The box-shaped head of a wafer robot rides on a lift plate. This part is the floor of the box and must let the whole head be removed and refitted in the same place.

Datum: middle of the plate; x to the right, y to the rear.
- Below: a lift plate 98 × 70 with M4 threads at x = -4 and 27, y = ±24.5, and 3 mm pins standing up at (-42, -12) and (42, 12), their distance true to ±0.04.
- Above: front and rear walls, 98 long and 6 thick, centred on y = ±32. They have M2.5 threads at (±38, ±31.5) and seats for 3 mm pins at (±45, ±32).
- Each wall has a window centred on x = 11.5, the only way in for a key.
- The underside must lie flat on the lift plate.
- Tilting moment: 17 N·m about x.
- Outline no larger than 100 × 72; 300 a year.

The head is unscrewed through its windows, so the M4 screws are put in from above, through plain 4.5 mm holes that straddle the windows' middle. Each of two M4 screws takes 17 N·m / 49 mm / 2 = 173 N.

The wall screws go in from below, and their heads must not touch the lift plate. They sit in counterbores 5 mm across and 2.7 mm deep. In a plate 5 mm thick that leaves 2.3 mm under the heads, and 1.0 mm to the long edges, or 0.6 mm where the edge is broken.

For the lift plate's pins there is one round 3 mm hole and one slot, 4 × 3.03, which points at it. Two round holes would have no room for the ±0.04. The four wall pins are kept by this plate, in holes reamed to 2.98 mm.

It is milled from 6061, 98 × 70 like its neighbour, and black anodised.

The model, in build123d:

```python
"""Floor plate."""

from build123d import *

UP = (0, 0, 1)
LOW = (Align.CENTER, Align.CENTER, Align.MIN)
SIDES = (-1, 1)
CLEAR = {2.5: 2.9, 3: 3.4, 4: 4.5, 5: 5.5}
COUNTERBORE, HEAD_SINK = {2.5: 5, 3: 6, 4: 8, 5: 9.5}, {2.5: 2.7, 3: 3.5, 4: 4.5, 5: 5.3}
DOWEL_D = 3
DOWEL_PRESS = 2.98  # the reamer for the piece that keeps the dowel
DOWEL_SLOT = (4, 3.03)  # the second dowel of a pair slips into this slot
EDGE = 0.4  # broken edges
BODY_D = 70
HEAD_W = 98
DECK_T = 5
WALL_T = 6
WALL_Y = (BODY_D - WALL_T) / 2
FLOOR_SCREWS = [(x, s * 24.5) for x in (-4, 27) for s in SIDES]  # a ball-end key reaches them through the windows, and the head lifts off whole
FLOOR_DOWELS = [(s * 42, s * 12) for s in SIDES]
WALL_SCREW, WALL_SCREW_X, WALL_SCREW_Y = 2.5, 38, 31.5  # their counterbores keep 1 to the plates' edges
WALL_DOWEL_X = 45
WALL_SCREWS, WALL_DOWELS = [[(sx * x, sy * y) for sx in SIDES for sy in SIDES] for x, y in ((WALL_SCREW_X, WALL_SCREW_Y), (WALL_DOWEL_X, WALL_Y))]


def at(point, way=UP, across=None):
    """The place at point whose Z points along way."""
    return Plane(origin=point, x_dir=across, z_dir=way).location


def level(points, z):
    return [(x, y, z) for x, y in points]


def turned(*steps):
    """Half section of a turned shape, from (diameter, height) corners."""
    return Face(Wire.make_polygon([(d / 2, 0, z) for d, z in steps]))


def sink(points, way, *steps):
    """Cuts a round hole of (diameter, depth) corners at each point, going in along way."""
    floor = [(0, steps[-1][1])] if steps[-1][0] else []
    cutter = Solid.revolve(turned((0, 0), *steps, *floor), 360, Axis.Z)
    add([cutter.moved(at(point, way)) for point in points], mode=Mode.SUBTRACT)


def bore(points, way, d, depth):
    sink(points, way, (d, 0), (d, depth))


def drill(points, way, d, depth):
    sink(points, way, (d, 0), (d, depth), (0, depth + 0.3 * d))


def counterbore(points, way, m, head, depth):
    sink(points, way, (COUNTERBORE[m], 0), (COUNTERBORE[m], head), (CLEAR[m], head), (CLEAR[m], depth))


def dowel_seats(points, way, depth):
    """For a pair of dowels: a reamed hole, and a slot that points at it and takes up the error in their distance."""
    hole, slot = map(Vector, points)
    drill([hole], way, DOWEL_D, depth)
    with BuildSketch(Plane(slot, hole - slot, way)) as seat:
        SlotOverall(*DOWEL_SLOT)
    extrude(seat.sketch, amount=depth, mode=Mode.SUBTRACT)


with BuildPart() as plate:
    Box(HEAD_W, BODY_D, DECK_T, align=LOW)
    chamfer(plate.edges().filter_by(Axis.Z, reverse=True), EDGE)
    counterbore(level(WALL_SCREWS, 0), UP, WALL_SCREW, HEAD_SINK[WALL_SCREW], DECK_T)
    bore(level(FLOOR_SCREWS, 0), UP, CLEAR[4], DECK_T)
    dowel_seats(level(FLOOR_DOWELS, 0), UP, DECK_T)
    bore(level(WALL_DOWELS, 0), UP, DOWEL_PRESS, DECK_T)

result = plate.part
```
